Between a robot's floor plate and the steel ball that carries its nose sits this part. It takes the load and holds a removable cup round the ball.

Heights are from the floor, in mm, on the ball's vertical axis.
- Ball: 11 diameter, top at 11. It must turn freely under up to 24 N.
- Plate: underside at 20.75. An M3 screw comes down through it on the axis and reaches 4 below it. It may be undone many times.
- Cup: 14 bore above a ledge at 8.6, rim at 12.5. It has two opposite windows, 3 wide, from 7 to 10.7 high.
- The cup must push on by hand and pull off for cleaning, again and again, without tools.

1,500 a year; moulding tools should be simple.

The cup has to come off repeatedly, so something must flex. I put the spring here and mould the part in tough PA6.

Two barbs sit on curved arms, 0.9 thick, each with a 1 mm gap behind it. The barbs reach 0.35 past the cup's bore and slope on both sides, gently for pushing on and steeply for pulling off. I estimate 5 N on and 20 N off, to be tested.

The plug is 13.8 across, 0.1 clear of the bore. A spherical seat of 5.75 radius meets the ball at its top. From there an 8 mm boss rises to the plate; 24 N on its ring section is 24 ÷ 38 = 0.6 MPa. Four 1.2 mm gussets widen its footing.

The 4 mm hole takes a melted-in brass insert, because threads in nylon would wear. The mould parts at the top of the barbs, so it needs no slides. Flats, 13.2 apart, keep the gate's scar off the cup.

CAD program (CadQuery, mm):

```python
"""Caster cap. Its barbs sit on spring arms: the cup pushes on with about 5 N, and pulls off with about 20 N for cleaning the ball."""

from math import cos, radians, sin, tan
import cadquery as cq

DRAFT = 1
ON_FLOOR = (True, True, False)
WHEEL_D = 60
AXLE_Z = WHEEL_D / 2
SPACER_H = 12.5
PLATE_T = 3
LOWER_TOP = AXLE_Z - SPACER_H / 2
LOWER_Z = LOWER_TOP - PLATE_T
BALL_D, BALL_PLAY = 11, 0.25
CUP_D = 16
CUP_TOP = 12.5
CUP_BORE = 14
CUP_LEDGE = 8.6
WINDOW_TO = 10.7
CAP_PLAY, CAP_FLATS, CAP_TOP, CAP_BOSS_D, GUSSET_T = 0.1, 13.2, 13, 8, 1.2
BARB_W, BARB_CATCH, BARB_TOP, BARB_BACK = 2.6, 0.35, WINDOW_TO - 0.4, 0.25
ARM_T, ARM_GAP, ARM_ANGLE, GUSSET_TURN = 0.9, 1, 45, 35  # the spring arms that carry the barbs
INSERT_D = 4
INSERT_HOLE_DEPTH = 7


def slant(height):
    """How far a drafted wall leans over that height."""
    return height * tan(radians(DRAFT))


def polar(radius, angle):
    """The point at that radius and angle."""
    return radius * cos(radians(angle)), radius * sin(radians(angle))


plug, boss, tip = CUP_BORE / 2 - CAP_PLAY, CAP_BOSS_D / 2, CUP_BORE / 2 + BARB_CATCH
seat_r, gap_r = BALL_D / 2 + BALL_PLAY, plug - ARM_T - ARM_GAP / 2

# two, ramped on both sides
barbs = (
    cq.Workplane("XZ")
    .polyline([(0, CUP_LEDGE), (plug - 0.1, CUP_LEDGE), (tip, BARB_TOP - 0.3), (tip, BARB_TOP), (plug - 0.1, BARB_TOP + BARB_BACK), (0, BARB_TOP + BARB_BACK)])
    .close()
    .revolve(360, (0, 0, 0), (0, 1, 0))
    .intersect(cq.Workplane("XY").box(CUP_D, BARB_W, LOWER_Z, centered=ON_FLOOR))
)

# runs behind an arm from its root, and out past its barb
gap_in, gap_out = gap_r - ARM_GAP / 2, gap_r + ARM_GAP / 2
gap_from, gap_to = -ARM_ANGLE + 5, ARM_ANGLE
gap_mid = (gap_from + gap_to) / 2
gap_y = BARB_W / 2 + ARM_GAP / 2
gap = (
    cq.Workplane("XY")
    .moveTo(*polar(gap_out, gap_from))
    .threePointArc(polar(gap_out, gap_mid), polar(gap_out, gap_to))
    .tangentArcPoint(polar(gap_in, gap_to), relative=False)
    .threePointArc(polar(gap_in, gap_mid), polar(gap_in, gap_from))
    .tangentArcPoint(polar(gap_out, gap_from), relative=False)
    .close()
    .extrude(CAP_TOP)
    .cut(cq.Workplane("XY", origin=(0, gap_y, 0)).box(CUP_D, CUP_D, CAP_TOP, centered=False))
    .union(
        cq.Workplane("XY")
        .center((gap_r ** 2 - gap_y ** 2) ** 0.5 + plug / 2, gap_y)
        .slot2D(plug + ARM_GAP, ARM_GAP)
        .extrude(CAP_TOP)
    )
)

# four gussets that also bear on the plate
gusset = (
    cq.Workplane("XY", origin=(0, 0, CUP_TOP - 0.2))
    .rect(CAP_FLATS - 1, GUSSET_T)
    .extrude(LOWER_Z - CUP_TOP + 0.2, taper=DRAFT)
    .rotate((0, 0, 0), (0, 0, 1), GUSSET_TURN)
)

cap = (
    cq.Workplane("XZ")
    .polyline([(0, CUP_LEDGE), (plug - 0.3, CUP_LEDGE), (plug, CUP_LEDGE + 0.3), (plug, BARB_TOP), (plug - slant(CUP_TOP - BARB_TOP), CUP_TOP), (boss + 0.6, CAP_TOP),
               (boss + slant(LOWER_Z - CAP_TOP), CAP_TOP + 0.5), (boss, LOWER_Z), (0, LOWER_Z)])
    .close()
    .revolve(360, (0, 0, 0), (0, 1, 0))
    .intersect(cq.Workplane("XY").box(CUP_D, CAP_FLATS, LOWER_Z, centered=ON_FLOOR))  # flats keep the gate's scar off the cup
    .union(barbs)
    .cut(gap)
    .cut(gap.rotate((0, 0, 0), (0, 0, 1), 180))
    .union(gusset)
    .union(gusset.rotate((0, 0, 0), (0, 0, 1), 90))
    .cut(cq.Workplane("XY", origin=(0, 0, BALL_D - seat_r)).sphere(seat_r))
    .cut(cq.Workplane("XY", origin=(0, 0, LOWER_Z)).circle(INSERT_D / 2).extrude(-INSERT_HOLE_DEPTH))
)

result = cap
```
